A ward cart's interlock passes motion from the lowest drawer up to the drawers above, outside the cabinet's right wall. This link carries two bought 6 x 16 mm dowel pins, which reach through slots in the wall. Datum: z = 0 at the lowest drawer's underside, x = 0 on the wall's outer face.
- The lower pin rests at z 10; the drawer's ramp lifts it 8 mm.
- The upper pin rests at z 232.5, with its top 2.5 mm lower than the next drawer's rail. While that drawer is shut, the pin stands 1.5 mm in front of the rail's nose and rises to block it; when that drawer is open, its rail lies over the pin.
- The next link's lower end rests at z 240, and must be pushed up by at least 7 mm.
- Room: 12 mm out from the wall, 25 mm wide. A strip riveted to the wall keeps the link on it, with 0.3 mm of play on either face.
- If the next drawer is open, a 150 N pull on the lowest one squeezes the link with 210 N between its pins, acting 7.7 mm inside the wall's outer face.
- It must fall back by its own weight, without service, in damp air.
- 2,000 a year.

The link has to be heavy enough to drop and stiff enough not to bow, and a steel flat gives both. I use stock S235 bar, 15.875 x 4.8 mm, sawn, drilled, reamed and zinc plated against damp. It weighs about 0.14 kg.

The length is 236.5 mm, from z 3 to 239.5. That leaves 0.5 mm under the next link, so the links don't bind at rest, and still passes on 7.5 of the 8 mm.

The pin holes are 222.5 mm apart, 7 mm from each end, and reamed to 5.98 mm, so the 6 mm dowels hold by their press fit alone.

The 210 N acts about 10.4 mm from the bar's middle, which bends it with 2.2 Nm. At the weakest section, through a pin hole, that and the compression give about 62 MPa, a quarter of the steel's yield.

CAD program (CadQuery, mm):

```python
"""Deep bar. x = 0 is its inner face, 0.3 mm out from the wall's outer face; z = 0 is the lowest drawer's underside."""

import cadquery as cq

GAP = 3
HEIGHTS = {"Shallow": 76, "Medium": 155, "Deep": 234}
RAIL_H = 14
RAIL_RISE = 1
PIN_D = 6
PIN_LIFT = 8
UNDER_GAP = 2.5
BAR_W = 15.875
BAR_T = 4.8
BAR_GAP = 0.5
PIN_HOLE = 5.98
RIDER_Z = RAIL_RISE + RAIL_H - PIN_LIFT + PIN_D / 2  # the pin that a drawer's rail lifts, from the drawer's underside
BLOCKER_Z = RAIL_RISE - UNDER_GAP - PIN_D / 2  # the pin that rises in front of that rail


def bar_pins(height):
    """From the drawer's underside: the pin on its own rail, and the pin under the rail of the drawer above."""
    return RIDER_Z, height + GAP + BLOCKER_Z


def make_bar(height):
    low, high = bar_pins(height)
    return (
        cq.Workplane("YZ")
        .moveTo(0, (low + high) / 2)
        .rect(BAR_W, height + GAP - BAR_GAP)
        .pushPoints([(0, low), (0, high)])
        .circle(PIN_HOLE / 2)
        .extrude(BAR_T)
    )


result = make_bar(HEIGHTS["Deep"])
```
